Two rollers hang a toy's 95 g motorised body from the inside of a track's rim; this is the roller. It turns on a fixed plastic stub, 5.2 mm across at its root, tapering 0.6° a side toward the tip. From the face at the stub's root, a retaining head closes the space at 4.65 mm. The smooth track surface lies 3.75 mm from the stub's axis near the root and leans 0.6° toward the axis further out. The roller should just lie on it, because a gear on the far side of the rim depends on that distance. The gear's thrust and the body's weight give up to 6 N a roller when the drive stalls, at under 50 rpm. It runs dry indoors. 100,000 a year.

At 6 N and under 50 rpm a plain bore is enough, so this is one ABS ring with no bearing or tyre.

The tread is 7.45 mm across at the root end, which puts it 0.025 mm off the track before any load takes up the play. It tapers 0.6° a side toward the tip. That is the draft the mould needs, and it matches the lean of the track, so the roller bears over its width and not on one edge.

The bore is 5.4 mm at the same end, with the same taper as the stub, so the 0.2 mm of play is constant along it. About 1 mm of wall remains. The length is 4.2 mm, which leaves 0.45 mm of end play in the 4.65 mm space.

A gate stub on tread or bore would bump at every turn. I feed the ring through a notch 0.4 mm deep in the end face toward the retaining head, where the stub stays below the surface.

The part in CadQuery (millimetres):

```python
"""Guide roller. Runs on the stub, inside the track's rim; its gate lies in a notch.

Z lies along the stub's axis: the face at the stub's root is at z = 13.3, the retaining head at z = 8.65.
"""

import math
import cadquery as cq

DRAFT, FINE_DRAFT = 1.0, 0.6
PLAY = 0.2                      # running play on a diameter
LEAD = 0.3                      # lead-in chamfer
ROLLER_D = 7.45
ROLLER_Z = (8.8, 13)
STUB_D = 5.2
DIMPLE_D = 2.2
DIMPLE_H = 0.4


def taper(length, angle=FINE_DRAFT):
    """What draft takes off a diameter over a length."""
    return 2 * abs(length) * math.tan(math.radians(angle))


z0, z1 = ROLLER_Z
length = z1 - z0
bore_d = STUB_D + PLAY
tip = ROLLER_D - taper(length - LEAD)

# Half section: drafted outside with a lead-in at its tip, drafted bore with one at its mouth
roller = (
    cq.Workplane("XZ")
    .polyline([
        ((bore_d - taper(length)) / 2, z0),
        (tip / 2 - LEAD / 2, z0),
        (tip / 2, z0 + LEAD),
        (ROLLER_D / 2, z1),
        (bore_d / 2 + LEAD / 2, z1),
        ((bore_d - taper(LEAD)) / 2, z1 - LEAD),
    ])
    .close()
    .revolve(360, (0, 0), (0, 1))
)

# Drafted notch for the gate
notch = (
    cq.Workplane("XY", origin=(0, 0, z0))
    .moveTo(ROLLER_D / 2, 0)
    .rect(ROLLER_D, DIMPLE_D)
    .extrude(DIMPLE_H, taper=DRAFT)
)

result = roller.cut(notch)
```
